A toy robot's arm is swung by hand through 180° and must stay where it is left; this part joins arm to torso and is the bearing (400,000 a year). Measured outward from the torso's outer face, the torso offers a bore of 11.6 mm through a wall 4 mm deep, split along its axis, and behind it two stop ribs at right angles to each other, which begin about 7.5 mm from the axis. The arm's cap, also split along the axis, has a slot of 6.2 by 8.8 mm up to 2.2 mm out, then a pocket 6.1 mm wide, 16 mm long and 2.4 mm deep. A bought O-ring, 9 mm inside with a 1.5 mm cord, supplies the friction, and a child can put 0.85 N m on the arm at its stops.

Both neighbours open along the axis, so the hub can be a single spool that they close round. I choose acetal, which slides well in the torso's bore. The barrel is 11.4 mm, with a groove 9.2 mm across at its root: the ring then has 1.2 mm of room for its 1.5 mm cord, a squeeze of a fifth.

Inside the torso a 14.6 mm flange stops the hub being pulled out. A lug on it reaches to 10 mm radius. At full load it meets a rib with 850 / 8.8 = 97 N, about 20 MPa on the contact. The lug spans 90°, which with ribs 90° apart leaves exactly 180° of swing.

On the arm's side a flat T-head, 15.6 mm long and 6 mm wide, fills the pocket and passes the torque through its long flanks. A stepped bore, 6.2 mm under the groove and 3.2 mm in the neck, leaves about 1.5 mm of wall at the thinnest places. The mould parts through the axis, with one slide for the bore.

The part in OpenSCAD (millimetres):

```openscad
// Hub.

$fn = 96;
eps = 0.01;

PLUG_WAY = 6;  // sets the wide part of the bore, which is this and a little draft
HUB_D = 11.4;
HUB_FLANGE = [14.6, 2.2];
HUB_BEARING = 4;
HUB_LUG_R = 10;
HUB_GRIP = 2.25;  // the wall that closes on a hub's neck
HUB_HEAD = [15.6, 2];  // the T-head behind it
SHOULDER_KEY = [6, 8.6, 3.2];
HUB_GROOVE = [9.2, 2];

// A solid of revolution through the profile [radius, height], closed along its axis.
module turned(profile) {
    rotate_extrude()
        polygon(concat([[0, profile[0][1]]], profile, [[0, profile[len(profile) - 1][1]]]));
}

// Turns with its friction ring in the torso's wall (Z = 0 is its outer face). Its T-head lies along X, in the pocket of the arm's cap.
module hub(wide, neck_d, bore_d, lug = false) {
    r = HUB_D / 2;
    flange_d = HUB_FLANGE[0];
    flange_t = HUB_FLANGE[1];
    head_d = HUB_HEAD[0];
    head_t = HUB_HEAD[1];
    seat = -HUB_BEARING - 0.05;
    root = HUB_GROOVE[0] / 2;
    near = (HUB_GROOVE[1] - HUB_BEARING) / 2;
    far = (-HUB_GROOVE[1] - HUB_BEARING) / 2;

    difference() {
        union() {
            // flange and grooved bearing
            turned([
                [flange_d / 2 - 0.1, seat - flange_t], [flange_d / 2, seat - 0.4], [flange_d / 2 - 0.6, seat],
                [r, seat], [r, far], [root, far], [root, near], [r, near], [r, 0]
            ]);

            // neck and T-head, flattened to the key's width
            intersection() {
                turned([
                    [neck_d / 2, -eps], [neck_d / 2, HUB_GRIP], [head_d / 2 - 0.5, HUB_GRIP],
                    [head_d / 2, HUB_GRIP + 0.3], [head_d / 2, HUB_GRIP + head_t]
                ]);
                translate([-head_d, -wide / 2, -1])
                    cube([2 * head_d, wide, HUB_GRIP + head_t + 2]);
            }

            if (lug)
                rotate([0, 0, -45])
                    rotate_extrude(angle = 90)
                        polygon([
                            [r, seat - flange_t + 0.05], [HUB_LUG_R, seat - flange_t + 0.15],
                            [HUB_LUG_R, seat - 0.2], [r, seat - 0.1]
                        ]);
        }
        hub_core(bore_d);
    }
}

// The slide that forms the bore.
module hub_core(bore_d) {
    end = -HUB_BEARING - 0.05 - HUB_FLANGE[1];
    turned([
        [PLUG_WAY / 2 + 0.5, end - 1], [PLUG_WAY / 2 + 0.5, end], [PLUG_WAY / 2 + 0.15, end + 0.6],
        [PLUG_WAY / 2 + 0.1, -1.8], [bore_d / 2 + 0.06, -1.4],
        [bore_d / 2, HUB_GRIP + HUB_HEAD[1] + 0.5]
    ]);
}

hub(SHOULDER_KEY[0], SHOULDER_KEY[1], SHOULDER_KEY[2], lug = true);
```
